The magnets of an outer-rotor wheel motor need a ring behind them that closes their magnetic circuit. The rotor is an aluminium drum with a 136 mm bore and a shoulder at its closed end. Thirty magnets, 22 mm long, fill a circle of 130 mm outside diameter and end flush at the same shoulder.

Each pole is about 13 mm wide and sends an average of 0.8 T across the gap. The ring passes on 14 N m to the drum. In long climbs the drum gets some 60 K warmer than at assembly, and damp can reach the inside before the motor is closed. The open end of the drum leaves several millimetres free beyond the magnets.

We make 1,200 motors a year.

Half of each pole's flux turns either way through the ring: 6.5 mm × 0.8 T = 5.2 T mm. In a wall of 2.96 mm that is about 1.8 T. Plain low-carbon steel still carries this, though near saturation, so I use all the room between drum and magnets. S235 tube is turned and bored in one chucking, which keeps the wall even, then parted off and zinc plated.

A press fit would not last. Over 60 K the aluminium bore grows about 0.08 mm more than the steel. So the ring is 135.92 across, leaving 0.08 for adhesive. The torque loads that bond with only 14 N m / 68 mm = 206 N.

It is 23 mm long, 1 mm more than the magnets at the open end. A 0.4 × 1 chamfer leads it into the bore.

The part in FreeCAD (millimetres):

```python
"""Back iron. The drum's shoulder is at z = 14, and its open end lies toward -z."""

import FreeCAD as App
import Part
from FreeCAD import Vector

SLIP = 0.02
DRUM_BORE = 136
IRON_BORE = 130
STACK_FROM, STACK_TO = -8, 14


def half_section(points):
    """A turned piece's section from (radius, z) corners."""
    corners = [Vector(r, 0, z) for r, z in points]
    return Part.Face(Part.makePolygon(corners + corners[:1]))


IRON_TO = STACK_TO
IRON_D, IRON_FROM, IRON_LEAD = DRUM_BORE - 4 * SLIP, STACK_FROM - 1, (0.4, 1)  # bonded: the hot drum would let go of a press fit

outer, inner = IRON_D / 2, IRON_BORE / 2
section = half_section([(inner, IRON_FROM), (outer, IRON_FROM), (outer, IRON_TO - IRON_LEAD[1]), (outer - IRON_LEAD[0], IRON_TO), (inner, IRON_TO)])
iron = section.revolve(Vector(0, 0, 0), Vector(0, 0, 1), 360)

result = iron
Part.show(result)
```
